Wanted: a blunt hand for a humanoid robot that meets the public. It doesn't grip; it pushes things, and carries up to 1 kg hung on it.

1. The forearm ends in a flat face, about 55 × 58 mm, with a round boss in the middle, 30 mm across and 6 mm high. The forearm is nylon, and the M6 thread in the boss's centre is a metal insert, 12 mm long, melted in flush with the boss's end.
2. Visitors may shake, squeeze or bump into the hand. No hard part may lie near its surface.
3. It should not slip when it pushes a smooth surface at an angle.
4. It must not work loose when it is knocked about.
5. A worn hand is changed with one key.
6. The robot is used indoors. 100 hands are needed a year.

Soft all through means solid rubber, and natural rubber is supple and resists tearing. It is pressed in one piece, 73 mm across its studs and 51 mm long, with rounded edges.

Three rows of round studs, 34 in all, give an edge to grip with at any angle. They stand 1.2 to 1.4 mm out of the rubber. The eight nearest the tip have their centres 20.8 mm off the axis and 41.5 mm from the rear face. At 20 and 40.5 mm they would stand only 0.05 mm out, and a push on the slanted front would find no edge. Each is part of a 9 mm ball, so the rubber strips from the mould without slides.

The socket is 29 mm for a 30 mm boss. The stretched rubber grips it and takes side knocks off the screw.

One shoulder screw, 8 × 12 mm, holds the knob. Under its head lie 13.5 mm of rubber, which the fixed shoulder squeezes by 1.5 mm. The screw can thus be tightened fully against metal, while the rubber keeps a set preload. Its head sits more than 27 mm behind the tip, at the bottom of a 13.5 mm hole.

Eight 7 mm holes, 26 mm deep from the rear, thin the thickest part, which would otherwise cure slowly.

The model, in build123d:

```python
"""Hand knob."""

import math
from types import SimpleNamespace
from build123d import *

SUB = Mode.SUBTRACT
Z = Vector(0, 0, 1)
KNOB_BOSS, KNOB_SOCKET = (30, 6), 29  # the rubber is stretched over the boss
SHOULDER_SCREW = SimpleNamespace(thread=6, length=11, shoulder=(8, 12), head=(13, 5.5))  # ISO 7379
KNOB = [(0, 0), (67, 0, 4), (71, -14, 20), (58, -39, 25), (28, -51, 20), (0, -51)]  # diameter, z, corner radius
KNOB_STUDS = [(32, -13, 14), (28.5, -28, 12), (20.8, -41.5, 8)]  # radius, z, count; they stand 1.2 to 1.4 out


def seat(at, up, x=None):
    """A place whose z axis is up."""
    return Plane(origin=at, x_dir=x, z_dir=up).location


def polar(radius, angle, centre=(0, 0)):
    return centre[0] + radius * math.cos(math.radians(angle)), centre[1] + radius * math.sin(math.radians(angle))


def bolt_circle(diameter, count, z=0):
    """Places evenly round z, symmetric about x."""
    return [Pos(*polar(diameter / 2, (k + 0.5) * 360 / count), z) for k in range(count)]


def arcs_and_lines(corners):
    """A sketch through corners, each one point or the three points of an arc."""
    with BuildSketch(mode=Mode.PRIVATE) as sketch:
        with BuildLine():
            for here, after in zip(corners, corners[1:] + corners[:1]):
                if len(here) == 3:
                    ThreePointArc(*here)
                if (after[0] - here[-1]).length > 1e-5:
                    Line(here[-1], after[0])
        make_face()
    return sketch.sketch


def outline(*points):
    """A polygon through (x, y) or (x, y, corner radius)."""
    spots, corners = [Vector(*p[:2]) for p in points], []
    for k, point in enumerate(points):
        if len(point) == 2:
            corners.append([spots[k]])
            continue
        back, on = (spots[k - 1] - spots[k]).normalized(), (spots[(k + 1) % len(spots)] - spots[k]).normalized()
        half, radius = math.acos(back.dot(on)) / 2, point[2]
        corners.append([spots[k] + back * radius / math.tan(half), spots[k] + (back + on).normalized() * (radius / math.sin(half) - radius), spots[k] + on * radius / math.tan(half)])
    return arcs_and_lines(corners)


def turned(profile, mode=Mode.ADD, at=Location()):
    """Revolves a profile of (diameter, z) or (diameter, z, corner radius) about z."""
    return revolve(at * Plane.XZ.location * outline(*[(d / 2, *rest) for d, *rest in profile]), Axis.Z.located(at), mode=mode)


def rods(places, diameter, top, bottom, mode=Mode.ADD):
    with Locations(*[place * Pos(0, 0, (top + bottom) / 2) for place in places]):
        Cylinder(diameter / 2, abs(top - bottom), mode=mode)


def holes(places, diameter, top, bottom):
    rods(places, diameter, top, bottom, SUB)


KNOB_SEAT = seat((0, 0, -KNOB_BOSS[1]), -Z)

with BuildPart() as knob:
    turned(KNOB)
    for radius, z, count in KNOB_STUDS:
        with Locations((0, 0, z)), PolarLocations(radius, count, 180 / count):
            Sphere(4.5, rotation=(90, 0, 180))  # poles and seam lie inside the rubber
    holes([Location()], KNOB_SOCKET, 0, -KNOB_BOSS[1])
    holes(bolt_circle(40, 8), 7, 0, -26)  # cored
    holes([KNOB_SEAT], SHOULDER_SCREW.shoulder[0] + 0.5, 50, 0)
    holes([KNOB_SEAT], SHOULDER_SCREW.head[0] + 0.5, 50, SHOULDER_SCREW.shoulder[1] + 1.5)  # the head squeezes the rubber by 1.5

result = knob.part
```
